Front face of a bench pump: a flexible cover with four keys. Datum: centre of its underside; x right.

It is glued into a recess of 172.6 x 25.6 mm with 4.3 mm corners, 0.5 mm deep. At x -44.5 lies a clear window, 68 x 18 mm, level with the recess floor, over a housing opening of 62 x 13.5 mm. The cover must hold the window's edges and leave the display readable. Four dome switches stand at x 18, 35, 52 and 69 on the centreline. Their buttons, 2 mm across, reach 0.45 mm above the datum and travel 0.25 mm; they take 1.6 N themselves. Pressing a key should need less than 5 N, and no switch may be preloaded at rest. Gloved fingers, drips and frequent ethanol wipes. The yearly need is 1,500.

The switch buttons stand above the cover's underside, so a flat sheet would hold them pressed. Each key is therefore embossed by 0.5 mm, which leaves 0.05 mm of air over the button and hardly any lost travel.

Polyester film stands bending and ethanol. At 0.26 mm it adds some force to the dome's; I estimate 3.8 N in all, to be tested. The film is formed over a tool and then trimmed.

The keys are 12 mm square on top, big enough for a gloved finger, and widen to 13 mm at the foot with 45° sides. At 17 mm pitch that leaves 4 mm of flat film between them for glue.

The outline, 172 x 25 mm, has 0.3 mm of play all round in its recess. The display opening is 61 x 12.5 mm. It overlaps the window by 3.5 mm at the ends and 2.75 mm along the sides, so the film seals the window's edge.

CAD program (build123d, mm):

```python
"""Keypad. Polyester film with four embossed keys."""

from build123d import *

PAD_L = 172
PAD_W = 25
PAD_R = 4
FILM = 0.26
KEYS_X = [18 + 17 * k for k in range(4)]
KEY_W, KEY_R, KEY_RISE = 12, 2.5, 0.5
LCD_X = -44.5
VIEW = (61, 12.5)
VIEW_R = 1.5

with BuildPart() as keypad:
    with BuildSketch():
        RectangleRounded(PAD_L, PAD_W, PAD_R)
        with Locations((LCD_X, 0)):
            RectangleRounded(*VIEW, VIEW_R, mode=Mode.SUBTRACT)
    extrude(amount=FILM)
    for z, mode in ((FILM, Mode.ADD), (0, Mode.SUBTRACT)):
        with BuildSketch(Plane.XY.offset(z)):
            with Locations(*[(x, 0) for x in KEYS_X]):
                RectangleRounded(KEY_W + 2 * KEY_RISE, KEY_W + 2 * KEY_RISE, KEY_R + KEY_RISE)
        extrude(amount=KEY_RISE, taper=45, mode=mode)

result = keypad.part
```
